Something has to keep the outer bearing of a forklift's load wheel in its hub. The bearing is sealed, so it needs holding, not enclosing.

- Hub: 110 mm bore. The bearing's outer ring ends 4 mm below the hub's seat face; only its rim, outside 96 mm diameter, may be touched.
- Six M10 threads, 20 mm deep, on a 176 mm circle in that face, the first at 30°.
- The seat lies in a recess 224 mm across at its floor and 18 mm deep. Nothing may stand out of it, screw heads included.
- A KM11 lock nut of 75 mm diameter in the middle, its front 7 mm above the seat face, stands still while the wheel turns, and must be reached with a hook spanner.
- Side force on the wheel: 4 kN.
- 400 a year, indoor floors with grit.

A ring does the job. Its spigot, 109.8 mm outside and 102 mm inside, enters the hub's bore and ends 0.1 mm short of the bearing, so the flange seats fully on the hub and the outer ring can't creep out. It can touch only the bearing's rim.

The open middle leaves 13.5 mm round the lock nut, and the bore flares to 136 mm at the front to let a tool in. The need for a hook spanner is missed, though: the nut's front lies 3 mm behind the cover's and 11 mm behind the hub's rim, so the handle of a flat one can't swing. No change to the cover cures that, as the rim is in the way too. The brief fixes the places of both nut and rim. A KM11 lock nut socket goes straight in through the 102 mm bore and turns the nut, but it isn't the hook spanner that the brief asks for. So the lead engineer has to choose: allow the socket, or have the nut moved out past the rim, where it would stand out of the recess. The socket is the better choice, as it changes no part of the wheel.

The flange is 212 mm across and 10 mm thick. With low button heads of 5.5 mm on top, the stack stays 2.5 mm inside the recess. Six screws share 4 kN, under 0.7 kN each, so mild steel S235 is enough.

The blank is a laser-cut ring, which saves turning away the middle. It is then turned, drilled 11 mm for the screws and painted, with the spigot and the flange's seat masked: a powder coat of 0.08 mm would fill most of the spigot's 0.1 mm of play a side.

CAD program (build123d, mm):

```python
"""Bearing cover. z runs outward along the wheel's axis; the hub's seat face is at z = 127 (RING_Z)."""

import math
from build123d import *

UP = (0, 0, 1)
CLEAR = {3: 3.4, 4: 4.5, 5: 5.5, 6: 6.6, 8: 9, 10: 11, 12: 13.5, 16: 17.5, 20: 22}  # clearance holes, ISO 273 medium


def sin(degrees):
    return math.sin(math.radians(degrees))


def cos(degrees):
    return math.cos(math.radians(degrees))


def ring(diameter, count, start=0):
    """Points on a pitch circle."""
    return [(diameter / 2 * cos(start + 360 * k / count), diameter / 2 * sin(start + 360 * k / count)) for k in range(count)]


def outline(*corners):
    """A face through corners (u, v), or (u, v, radius) where the corner is rounded."""
    with BuildSketch() as shape:
        Polygon(*[c[:2] for c in corners], align=None)
        for corner in corners:
            if len(corner) == 3 and corner[2]:
                fillet(shape.vertices().sort_by_distance((*corner[:2], 0))[0], corner[2])
    face = shape.face()
    return face if face.normal_at().Z > 0 else -face


def rod(start, way, diameter, length):
    return Solid.make_cylinder(diameter / 2, length, Plane(start, z_dir=way))


def turned(profile):
    """A profile of (radius, z), revolved about z."""
    with BuildPart() as part:
        with BuildSketch(Plane.XZ):
            add(outline(*profile))
        revolve(axis=Axis.Z)
    return part.part


WHEEL_BEARING = (60, 110, 22)  # 6212
BEARING_ZS = (36, 101)
NUT_Z = BEARING_ZS[1] + WHEEL_BEARING[2]
RING_Z, RING_D, RING_PCD = NUT_Z + 4, 212, 176
RING_PROFILE = [(51, NUT_Z + 0.1), (54, NUT_Z + 0.1), (54.9, NUT_Z + 1), (54.9, RING_Z), (RING_D / 2, RING_Z), (RING_D / 2, RING_Z + 8), (RING_D / 2 - 2, RING_Z + 10), (68, RING_Z + 10), (51, RING_Z + 2)]

with BuildPart() as cover:
    add(turned(RING_PROFILE))
    add([rod((*p, RING_Z), UP, CLEAR[10], 10) for p in ring(RING_PCD, 6, 30)], mode=Mode.SUBTRACT)

result = cover.part
```
